Overload protection in each pole of a 125 A DC breaker comes from a strip that carries the pole's current and bends as it warms, pulling the head of an M2 screw in the latch: it must hold at 131 A and trip at 163 A, and both poles together may lose 20 W at 125 A. It is brazed to a copper land 5.5 mm long and 10.3 mm wide; from the land's rear right corner the screw's axis lies 33.7 mm forward and 8.7 mm left, its 4 mm head waits 0.2 mm beyond the land's plane on the copper's side, and a 5 mm wide braid is brazed to the strip's other face by the right edge, from 24.2 mm forward. Once across that gap the strip moves the head 1.2 mm against up to 5 N, beside a case wall 0.5 mm to the right; 400,000 are needed a year.

The strip needs enough resistance to warm itself and enough stiffness to move the latch. It is blanked from copper-cored bimetal, 9.5 × 1.2 mm = 11.4 mm², with the high-expansion side away from the land. From land to braid the current heats at least 18.7 mm: 0.1 × 0.0187 / 11.4 = 0.16 mΩ, or 2.6 W at 125 A. Under 5 N at the screw it gives way by about 5 × 28.2³ / (3 × 150,000 × 1.37) = 0.2 mm. The trip therefore needs 0.2 + 1.2 + 0.2 = 1.6 mm of free movement, between estimates of 1.2 mm at 131 A and 2.1 mm at 163 A, still to be tested. At 36 mm long, the strip reaches 2.3 mm past the screw's axis. Its end is a fork set 3.95 mm left of the strip's middle, where the screw is. The 2.4 mm slot clears the M2 thread, and the head bears on 0.8 mm of each prong.

The part in build123d (millimetres):

```python
"""Bimetal. The current runs up it from foot to braid. Its fork pulls on the head of the latch's set screw.

The origin is the middle of the strip's rear end, on the land's plane, 4.75 mm left of the land's rear right corner;
x runs left, y forward and z away from the land. BIMETAL_AT and SET_AT are places in the pole, where z runs right.
"""

from build123d import *

BIMETAL_AT = Vector(-20.1, 5.3, 6.75)
BIMETAL_T = 1.2
BIMETAL_W = 9.5
BIMETAL_L = 36
SET_AT = Vector(-20.3, 39, 2.8)


def poly(*points, r=0):
    with BuildSketch() as sketch:
        with BuildLine():
            Polyline(*points, close=True)
        make_face()
        if r:
            fillet(sketch.vertices(), r)
    return sketch.sketch


def mirrored(*points):
    return [*points, *[(-x, y) for x, y in reversed(points)]]


def prism(sketch, z0, z1, mode=Mode.ADD):
    extrude(sketch.moved(Pos(0, 0, z0)), z1 - z0, dir=(0, 0, 1), mode=mode)


FORK = [(BIMETAL_AT.Z - SET_AT.Z + x, BIMETAL_L + y) for x, y in mirrored((3, -4.5), (3, 0), (1.2, 0), (1.2, -3.8))]
BIMETAL = [(BIMETAL_W / 2, 0), (BIMETAL_W / 2, 26), *FORK, (-BIMETAL_W / 2, 28.7), (-BIMETAL_W / 2, 0)]

with BuildPart() as p:
    prism(poly(*BIMETAL, r=0.6), 0, BIMETAL_T)

result = p.part
```
